- Job: carry the winding of a mains timer's motor and hold its two terminal pins.
- Datum: the centre of the coil; Y runs along its axis, Z toward the front.
- Two iron cores, each 3.0 x 1.0 mm, lie stacked along Y through the middle. They come in from opposite ends, and their arms leave 9.4 mm between them. The arms reach X 1.5.
- Winding: 12,000 turns of 0.03 mm wire, 0.037 mm over its enamel.
- Terminals: brass pins 0.8 mm across and 7 mm long, parallel to Z at X 3.6, Y 5.0 and -5.0, with their tips at Z 8.5.
- A gearbox wall stands at X -5.7; the case leaves 6.5 mm behind the centre.
- The coil gives off up to 0.2 W and is live whenever the timer is plugged in.
- 500,000 a year.

The winding sets the size. It needs about 12,000 x 0.037² = 16 mm² of section. The flanges are 10 x 9.6 mm, and with 7.4 mm between them and 2.55 mm of depth on the shallower sides, 0.2 mm short of the rims, there is 18.9 mm².

The bobbin is 9.2 mm long, so it fits between the cores' arms with 0.1 mm at each end. The core hole is 3.1 x 2.1 mm. The tube's walls are only 0.7 mm, because every tenth there comes off the winding.

Flame-retardant nylon 6 suits a part that is always live. It is moulded round both pins, which saves pressing them in. A block at each flange grips 3.3 mm of pin and leaves 3.7 mm free for the leads. The blocks sit to one side, clear of the iron arms. The mould parts through the axis, and one side slide forms the core hole, since that hole runs across the pull.

CAD program (FreeCAD, mm):

```python
"""Bobbin."""

from math import radians, tan

import FreeCAD as App
import Part
from FreeCAD import Vector

DRAFT = 0.6
PLAY = 0.1
IRON = 1
CORE = 3
BOBBIN, FLANGE, BOBBIN_WALL, COIL_TAG = (10, 9.2, 9.6), 0.8, 0.7, (0.8, 7)
COIL_TAGS = [(3.6, way * (BOBBIN[1] / 2 + 0.4), 1.5) for way in (-1, 1)]


def drafted(d, depth):
    """The size of a post that is d across at its tip, so far below the tip."""
    return d + 2 * depth * tan(radians(DRAFT))


def rib(places, size, tip):
    """Drafted ribs or pads from Z = 0 up to tip, of that size at the tip."""
    x, y = [side / 2 for side in size]
    base_x, base_y = [drafted(side, tip) / 2 for side in size]
    # A wedge narrows along Y, so it is stood up along Z
    post = Part.makeWedge(-base_x, 0, -base_y, -y, -x, base_x, tip, base_y, y, x)
    post.rotate(Vector(0, 0, 0), Vector(1, 0, 0), 90)
    return [post.translated(Vector(*place, 0)) for place in places]


def centred_box(x, y, z):
    return Part.makeBox(x, y, z, Vector(-x / 2, -y / 2, -z / 2))


def make_wire_pin(d, length):
    pin = Part.makeCylinder(d / 2, length)
    rims = [edge for edge in pin.Edges if isinstance(edge.Curve, Part.Circle)]
    return pin.makeChamfer(PLAY, rims)


def make_coil_tag():
    return make_wire_pin(*COIL_TAG)


width, length, height = BOBBIN
flanges = rib([(0, way * (length - FLANGE - PLAY) / 2) for way in (-1, 1)], (width, FLANGE), height / 2)
pads = rib([place[:2] for place in COIL_TAGS], (2.4, 2.2), height / 2)

bobbin = centred_box(CORE + PLAY + 2 * BOBBIN_WALL, length, 2 * IRON + PLAY + 2 * BOBBIN_WALL)
# The flanges are symmetric in X, so half a turn about Y gives the lower ones
lower_flanges = [flange.rotated(Vector(0, 0, 0), Vector(0, 1, 0), 180) for flange in flanges]
bobbin = bobbin.multiFuse(flanges + lower_flanges + pads)
for place in COIL_TAGS:
    bobbin = bobbin.cut(make_coil_tag().translated(Vector(*place)))

result = bobbin.cut(centred_box(CORE + PLAY, 2 * length, 2 * IRON + PLAY)).removeSplitter()
Part.show(result)
```
